The right wing of a survey drone is steered in roll by a hinged flap in its trailing edge. Design the flap. Datum: the hinge axis, at the plane of the control horn; x runs outboard, in mm.

- The bay in the wing runs from x = −39.8 to 340.8. Its trough has a radius of 5.1 about the axis, and the wing's trailing edge is 33 behind it and 1.3 below it.
- Wing knuckles, each 5 wide and 4.4 in diameter about the axis, at x = 45, 145 and 245.
- A straight 1.5 mm steel wire through everything is the hinge; it is pushed in from the inboard end.
- Two brass bushes, 2.5 outside, 1.55 bore and 3 long, are available for the places that wear.
- Horn: 2 thick, bonded in from below, its foot 5.5 to 16 behind the axis and up to 0.8 above it. The link pulls on it 17 below the axis, up to 29 N.
- Travel ±30°, air moment about 0.08 N m.
- −20 °C, fair weather. 60 a year.

The link's 29 N enters beside the horn, so that is where the hinge wears. I put the two bushes on either side of it: one at the inner end, one beside the first knuckle. Elsewhere the wire runs in 1.8 mm holes in the nylon.

The flap is 379 mm long with a round nose of 4.5 mm radius, which leaves 0.6 mm in the trough. It is a hollow PA12 shell with 0.9 mm walls, solid round the bearings. Both ends are open behind the hinge, so the powder comes out; it is printed standing on its inner end.

Only one knuckle should locate the flap along the wire, or print errors over 200 mm would make it bind. The first gap is 5.8 mm wide, 0.4 mm clear on each side; the other two are 6.8 mm.

A long thin wire catches on every edge, so the gaps have small funnels on their outboard side. The horn's slot is 2.3 mm wide and has its own walls inside the shell, which give the adhesive area.

The model, in CadQuery:

```python
"""Right aileron."""

import cadquery as cq

BOND = 0.15
EDGE = 0.9
WIRE = 1.5
WIRE_HOLE = 1.8
WIRE_GUIDE = 3.5
HINGE_BUSH = (2.5, 1.55, 3)
HINGE_SEAT = 2.7
HORN = 2
HORN_FOOT = (-16, -5.5)
AILERON_ENDS = (-39, 340)
AILERON_CHORD = 33
AILERON_NOSE = 4.5
AILERON_DROP = 1.3
AILERON_KNUCKLES = (45, 145, 245)
AILERON_BUSHES = [(AILERON_ENDS[0], 1), (AILERON_KNUCKLES[0] - 2.9, -1)]  # mouth along the hinge, and the way in


def block(x0, x1, y0, y1, z0, z1):
    return cq.Workplane("XY").box(x1 - x0, y1 - y0, z1 - z0, centered=False).translate((x0, y0, z0))


def barrel(d, x0, x1):
    return cq.Workplane("YZ", origin=(x0, 0, 0)).circle(d / 2).extrude(x1 - x0)


def funnel(d, x0, x1):
    """Leads a hinge wire from the diameter d at x0 into its hole at x1."""
    cone = cq.Solid.makeCone(d / 2, WIRE / 2, abs(x1 - x0), cq.Vector(x0, 0, 0), cq.Vector(x1 - x0, 0, 0))
    return cq.Workplane(obj=cone)


def flap(ends, chord, nose, drop=0.0, inset=0.0):
    """The flap's outline along its hinge X: a round nose and two flat sides."""
    share, r = (nose - inset - EDGE / 2) / (nose - EDGE / 2), nose - inset
    return (
        cq.Workplane("YZ", origin=(ends[0], 0, 0))
        .moveTo(0, r)
        .threePointArc((r, 0), (0, -r))
        .lineTo(-chord * share, -drop * share - EDGE / 2)
        .lineTo(-chord * share, -drop * share + EDGE / 2)
        .close()
        .extrude(ends[1] - ends[0])
    )


def hinged_flap(ends, chord, nose, drop, knuckles, bearings, bushes):
    """A hollow flap with a bearing for the wire beside each knuckle and at each end, and a slot for the horn."""
    room = flap((ends[0] - 1, ends[1] + 1), chord, nose, drop, EDGE)
    for x in (*knuckles, *bearings):
        room = room.cut(block(x - 9, x + 9, -4.2, 10, -10, 10))
    room = room.cut(block(-2.6, 2.6, HORN_FOOT[0] - 1.5, HORN_FOOT[1] + 1.5, -10, 10))

    part = flap(ends, chord, nose, drop).cut(room)
    for x, half in zip(knuckles, (2.9, 3.4, 3.4)):  # the first knuckle locates it, the others have play
        part = part.cut(block(x - half, x + half, -2.8, 10, -10, 10))
        part = part.cut(funnel(WIRE_GUIDE, x + half - 0.1, x + half + 1.5))
    for x in (*knuckles, *bearings):
        for side in (-1, 1):
            part = part.cut(funnel(6.4, x + side * 9.1, x + side * 6.5))
    part = part.cut(block(-HORN / 2 - BOND, HORN / 2 + BOND, HORN_FOOT[0] - BOND, HORN_FOOT[1] + BOND, -10, 0.8))
    part = part.cut(barrel(WIRE_HOLE, ends[0] - 1, ends[1] + 1))
    # The bushes are bonded in their seats while a wire holds them in line.
    for x, into in bushes:
        part = part.cut(barrel(HINGE_SEAT, x - 2 * into, x + into * HINGE_BUSH[2]))
    return part


result = hinged_flap(AILERON_ENDS, AILERON_CHORD, AILERON_NOSE, AILERON_DROP, AILERON_KNUCKLES, AILERON_ENDS, AILERON_BUSHES)
```
